A robot gripper holds four pails one above another. This part carries all its jaw slides. The datum is the tool axis, y across, z up.

- **Behind:** two tubes 60 mm wide at y ±170, from z -490 to 480. M8 bolts at z -475, -335, -100, -40, 120, 370 and 460.
- **Slide rails in front:** lines at z 292, 62, -168 and -398; M6 at y ±40, ±100 and ±160.
- **Cylinders:** lines at z 228, -2, -232 and -462; M6 at (73, -18), (152, 18), (-73, 18) and (-152, -18) from each line.
- **Pail sensor:** M3 at y -107 and -83, z 165.
- **Hoses:** down the middle, to be tied at z 145, -85 and -315.

The pails weigh 64 kg, 390 mm ahead. Every kilogram saved is payload. 300 a year.

One flat plate keeps all eight slides in line, so I don't split it. The pails' moment is 64 x 9.81 x 0.39 = 245 Nm, shared by four rows and passed to the two tubes behind.

I laser cut it from 6061-T6, 400 x 970 mm and 9.53 mm thick. That gives the M6 threads about one and a half diameters, so the rails and cylinders screw straight in without nuts. The 40 M6 holes are tapped in a jig, which sets the rails' positions.

Six windows between the rows and a notch in the top edge take out about 2.3 kg. The windows stand in pairs and leave a 20 mm web on the centre line, to which the hoses are tied. One is smaller, to leave metal for the sensor.

The M8 bolts pass through 9.6 mm holes, which take up errors between plate and tubes.

CAD program (CadQuery, mm):

```python
"""Back plate, drawn flat: x is the brief's y, y is its z, and z = 0 is the face on the tubes."""

import cadquery as cq


def grid(us, vs):
    return [(u, v) for u in us for v in vs]


UPRIGHT_W = 60
UPRIGHT_Y = 170
UPRIGHT_Z = (-490, 480)
BACK_T = 9.53
BACK_NOTCH_Z = 340
FRAME_W = 2 * UPRIGHT_Y + UPRIGHT_W
ADAPTER_BOLTS, STAND_BOLTS, OUTRIGGER_BOLTS = [grid((-UPRIGHT_Y, UPRIGHT_Y), zs) for zs in ((-100, -40, 120), (370, 460), (-475, -335))]
FRAME_BOLTS = ADAPTER_BOLTS + STAND_BOLTS + OUTRIGGER_BOLTS
JAW_LEVELS = [330 - 230 * k for k in range(4)]
SLIDE_DOWN = 70
WEBS = [(a + b) / 2 - SLIDE_DOWN for a, b in zip(JAW_LEVELS, JAW_LEVELS[1:])]  # the hoses are tied to them
SLIDE_APART = 32
GUIDE_SCREWS = grid((40, 100, 160), (0,))
CYLINDER_SCREWS = [(73, -18), (152, 18)]
SENSOR_AT = (-95, 165)
SENSOR_SCREWS = grid((-12, 12), (0,))
STAND_Z = (348, 785)


def shifted(points, by):
    return [(u + by[0], v + by[1]) for u, v in points]


def block(w, h, r, points):
    """Blocks as thick as the plate, with rounded corners, centred on the points."""
    return cq.Workplane("XY").pushPoints(points).rect(w, h).extrude(BACK_T).edges("|Z").fillet(r)


slide_screws = [
    (side * y, level - SLIDE_DOWN + up + side * z)
    for holes, up in ((GUIDE_SCREWS, SLIDE_APART), (CYLINDER_SCREWS, -SLIDE_APART))
    for y, z in holes
    for side in (-1, 1)
    for level in JAW_LEVELS
]

plate = (
    block(FRAME_W, UPRIGHT_Z[1] - UPRIGHT_Z[0], 8, [(0, sum(UPRIGHT_Z) / 2)])
    .cut(block(FRAME_W - 2 * UPRIGHT_W, STAND_Z[1] - BACK_NOTCH_Z, 20, [(0, (BACK_NOTCH_Z + STAND_Z[1]) / 2)]))
    .cut(block(60, 80, 20, [(-40, WEBS[0])]))
    .cut(block(116, 80, 20, grid((-68, 68), WEBS)[1:]))
)

result = (
    plate.faces(">Z")
    .workplane(origin=(0, 0, BACK_T))
    .pushPoints(FRAME_BOLTS)
    .hole(9.6)
    .pushPoints(slide_screws)
    .hole(6)
    .pushPoints(shifted(SENSOR_SCREWS, SENSOR_AT))
    .hole(3)
)
```
